We need 400,000 caps a year to hold a small motor down in its round pod on a toy aircraft, against 0.18 N of propeller lift, the push of a rubber cushion below, and the pull when a propeller is taken off. With heights from the pod's top rim, the pod is 9.6 mm across, the 7 mm can stands up to 3.6, and a 2.3 mm propeller stem turning on the axis comes down to 4.3, with blades sweeping above 5.5. Three ramped lugs at 60°, 180° and 300°, each 42° wide, reach a radius of 5.38 mm with their undersides at -1.65, while spokes leave the pod at 0°, 120° and 240°; the cap goes on from above by hand, and the motor runs warm.

Three loops snap over the lugs, so no screws or glue are needed. PP suits them because it bends repeatedly without cracking, and injection moulding forms cap and loops in one shot.

Each loop's bar lies at a radius of 5.05 mm, 0.33 mm inside the lug's edge, and has a lead-in below. The legs stand free of the wall below 0.7 mm, which gives them length to spring. The bar's top is at -1.85, leaving 0.2 mm under the lug so that it snaps home; the cushion takes up that play. The loops sit between the spokes.

The bore is 7.14 mm for the can, and its 0.8 mm roof bears on the can's end. A 3 mm hole leaves the stem 0.35 mm all round.

Three windows, 2.4 mm wide and open at the top, let the propeller's air reach the can. The bars lie outside the cap's wall, so mould steel from above can form their upper faces without slides.

The model, in build123d:

```python
"""Motor cap."""

from functools import cache
from math import radians, tan
from build123d import *

WALL = 0.8
DRAFT = 0.6  # degrees, on ribs, bosses and bores
SLOPE = tan(radians(DRAFT))
POD_R = 4.8
LUGS = (60, 180, 300)
CAP_H, CAP_HOLE = 4.4, 3
WINDOW_W, WINDOW_Z, WINDOW_R, WINDOW_CORNER = 2.4, 1.1, 3.2, 0.6
LOOP_IN, LOOP_OUT, LOOP_ARC, LOOP_GAP_ARC = 5.05, 5.82, 66, 47
LOOP_TOP, LOOP_BOTTOM, LOOP_BAR_Z, LOOP_CORNER = 1.4, -2.65, -1.85, 0.7
LOOP_ROOT = 0.7  # below this the loops' legs stand clear of the wall and spring
MOTOR_D = 7


def turned(profile, start=0, arc=360):
    """A profile of (radius, z) revolved about Z; a third number rounds that corner."""
    with BuildPart() as part:
        with BuildSketch(Plane.XZ.rotated((0, 0, start))) as sketch:
            Polygon(*[p[:2] for p in profile], align=None)
            for r, z, radius in (p for p in profile if len(p) == 3):
                fillet(sketch.vertices().sort_by_distance((r, z, 0))[0], radius)
        revolve(axis=Axis.Z, revolution_arc=arc)
    return part.part


def rib(x, y, length, width, root, tip, corner=0):
    """A rib or a cored window along Z, length x width at its tip, drafted from its root."""
    with BuildPart() as part:
        for z in (root, tip):
            more = abs(tip - z) * SLOPE
            with BuildSketch(Plane((x, y, z))):
                if corner:
                    RectangleRounded(length + 2 * more, width + 2 * more, corner + more)
                else:
                    Rectangle(length + 2 * more, width + 2 * more)
        loft(ruled=True)
    return part.part


def cap_bore():
    r = MOTOR_D / 2 + 0.07
    return turned([(0, 0), (r + 0.3, 0), (r + 0.04, 0.3), (r, CAP_H - WALL), (CAP_HOLE / 2, CAP_H - WALL), (CAP_HOLE / 2, CAP_H), (0, CAP_H)])


@cache
def make_motor_cap():
    with BuildPart() as loop:
        add(turned([(POD_R - 0.3, LOOP_ROOT), (LOOP_IN, LOOP_ROOT), (LOOP_IN, LOOP_BOTTOM), (LOOP_OUT, LOOP_BOTTOM),
                    (LOOP_OUT - 0.05, LOOP_TOP, 0.6), (POD_R - 0.3, LOOP_TOP)], -LOOP_ARC / 2, LOOP_ARC))
        fillet(loop.faces().sort_by(Axis.Z)[0].edges().filter_by(GeomType.LINE), LOOP_CORNER)
        add(turned([(0, LOOP_BOTTOM - 0.1), (LOOP_IN + 0.35, LOOP_BOTTOM - 0.1), (LOOP_IN - 0.1, LOOP_BOTTOM + 0.35), (0, LOOP_BOTTOM + 0.35)], 180), mode=Mode.SUBTRACT)  # lead-in
        add(turned([(POD_R - 1, LOOP_BAR_Z), (LOOP_OUT + 1, LOOP_BAR_Z), (LOOP_OUT + 1, CAP_H), (POD_R - 1, CAP_H)], -LOOP_GAP_ARC / 2, LOOP_GAP_ARC), mode=Mode.SUBTRACT)
    with BuildPart() as window:
        add(rib(WINDOW_R + 1.5, 0, 3, WINDOW_W, CAP_H + 0.5, WINDOW_Z))
        fillet(window.edges() - window.faces().sort_by(Axis.Z)[-1].edges() - window.faces().sort_by(Axis.X)[-1].edges(), WINDOW_CORNER)
    with BuildPart() as part:
        add(turned([(0, 0), (POD_R, 0), (POD_R, LOOP_ROOT), (POD_R - CAP_H * SLOPE, CAP_H, 0.4), (0, CAP_H)]))
        with Locations(*[Rot(0, 0, angle) for angle in LUGS]):
            add(loop.part)
        add(cap_bore(), mode=Mode.SUBTRACT)
        with PolarLocations(0, 3):
            add(window.part, mode=Mode.SUBTRACT)
    return part.part


result = make_motor_cap()
```
